- Fixed core of a small outrunner motor: it joins stator and bearings to a drone's arm.
- Datum: the arm's top face, z up along the motor axis, in mm.
- Arm: four M3 screws on a 16 circle, reaching z = 3.
- Stator: sits from z = 5.5 to 12.5. Its bore is 11.04 with a flat 5.27 from the axis, which must stop it turning. It is glued. Insulation 0.2 thick covers its end faces from radius 6.4 outward.
- Coils and their wires hang below it, outside radius 6.8 and down to z = 3.6; on the side opposite the stator's flat, midway between two screws, three leads reach down to z = 1.
- Two bearings, 4 x 9 x 4, at z = 2 to 6 and 9.5 to 13.5. A 3.5 spacer separates their inner rings, and a screw clamps these together.
- A rotating cap passes at z = 14.6.
- Load: 16 N upward on the shaft, 0.2 N m of torque, crash blows.
- 8,000 a year.

The bearings and the stator must share one axis, so the base is turned from bar and its feet and flat are then milled. I choose 7075-T6 for the short M3 threads in a 3 mm foot and for the thin tube.

The foot is a cross of 5.2 mm lugs, which leaves room for the wires between them. Above it a 12.6 mm shoulder carries the stator at z = 5.5, inside the coils. The 11 mm tube has a flat 5.25 mm from the axis as the key. Its wall round a bearing is 1 mm, and 0.75 mm at the flat.

Bearing seats are 8.99 mm, a 0.01 mm press. Between them a shoulder with a 7.6 mm bore is 3.5 mm long, as the spacer is, with both faces held to 0.02 mm so that clamping does not load the balls. Thrust pulls the lower bearing up against this shoulder. Lead-ins of 0.3 mm start the bearings straight.

CAD program (FreeCAD, mm):

```python
"""Motor base."""

import math
import FreeCAD as App
import Part
from FreeCAD import Vector

MOTOR_PCD = 16
FOOT_T, LUG_W, FOOT_CORNER = 3, 5.2, 2
SHOULDER_D, TUBE_D, TUBE_TOP, TUBE_BORE = 12.6, 11, 13.5, 7.6
BEARING_D = 9
BEARING_W = 4
BEARING_PRESS, LOWER_BEARING = 0.01, 2
BEARING_SEAT = BEARING_D - BEARING_PRESS
UPPER_BEARING = TUBE_TOP - BEARING_W
LEAD_IN = 0.3
STATOR_Z = 5.5
FLAT_R = 5.25
SPACER_Z = LOWER_BEARING + BEARING_W
ORIGIN, Z_AXIS = Vector(0, 0, 0), Vector(0, 0, 1)


def half_section(points):
    """Face of (radius, height) points, to revolve about z."""
    corners = [Vector(r, 0, z) for r, z in points]
    return Part.Face(Part.makePolygon(corners + corners[:1]))


def foot_profile():
    """Round foot with four lugs, its inner corners rounded."""
    radius, half_w, lug_r = SHOULDER_D / 2 + 0.5, LUG_W / 2, MOTOR_PCD / 2
    # One lug along +x, with the corner arcs tangent to its sides and to the disc
    cy = half_w + FOOT_CORNER
    cx = math.sqrt((radius + FOOT_CORNER) ** 2 - cy ** 2)
    scale = radius / (radius + FOOT_CORNER)
    middle = (math.atan2(cy, cx) + 1.5 * math.pi + math.pi) / 2
    mx = cx + FOOT_CORNER * math.cos(middle)
    my = cy + FOOT_CORNER * math.sin(middle)
    disc_x, disc_y = cx * scale, cy * scale
    diagonal = radius * math.sqrt(0.5)

    quarter = [
        Part.Arc(Vector(disc_x, -disc_y, 0), Vector(mx, -my, 0), Vector(cx, -half_w, 0)).toShape(),
        Part.LineSegment(Vector(cx, -half_w, 0), Vector(lug_r, -half_w, 0)).toShape(),
        Part.Arc(Vector(lug_r, -half_w, 0), Vector(lug_r + half_w, 0, 0), Vector(lug_r, half_w, 0)).toShape(),
        Part.LineSegment(Vector(lug_r, half_w, 0), Vector(cx, half_w, 0)).toShape(),
        Part.Arc(Vector(cx, half_w, 0), Vector(mx, my, 0), Vector(disc_x, disc_y, 0)).toShape(),
        Part.Arc(Vector(disc_x, disc_y, 0), Vector(diagonal, diagonal, 0), Vector(disc_y, disc_x, 0)).toShape(),
    ]
    edges = [edge.rotated(ORIGIN, Z_AXIS, angle) for angle in (45, 135, 225, 315) for edge in quarter]
    return Part.Face(Part.Wire(edges))


bore, neck = BEARING_SEAT / 2, TUBE_BORE / 2
foot = foot_profile().extrude(Vector(0, 0, FOOT_T))
tube = half_section([(0, FOOT_T), (SHOULDER_D / 2, FOOT_T), (SHOULDER_D / 2, STATOR_Z), (TUBE_D / 2, STATOR_Z),
                     (TUBE_D / 2, TUBE_TOP - LEAD_IN), (TUBE_D / 2 - LEAD_IN, TUBE_TOP),
                     (0, TUBE_TOP)]).revolve(ORIGIN, Z_AXIS, 360)
base = foot.fuse(tube).removeSplitter()

bearings = half_section([(0, 0), (bore + LEAD_IN, 0), (bore, LEAD_IN), (bore, SPACER_Z), (neck, SPACER_Z), (neck, UPPER_BEARING),
                         (bore, UPPER_BEARING), (bore, TUBE_TOP - LEAD_IN), (bore + LEAD_IN, TUBE_TOP),
                         (0, TUBE_TOP)]).revolve(ORIGIN, Z_AXIS, 360)
base = base.cut(bearings)

for angle in (45, 135, 225, 315):
    a = math.radians(angle)
    center = Vector(MOTOR_PCD / 2 * math.cos(a), MOTOR_PCD / 2 * math.sin(a), 0)
    base = base.cut(Part.makeCylinder(1.5, FOOT_T, center))  # M3

base = base.cut(Part.makeBox(TUBE_D, TUBE_D, TUBE_TOP, Vector(FLAT_R, -TUBE_D / 2, STATOR_Z)))

result = base.removeSplitter()
Part.show(result)
```
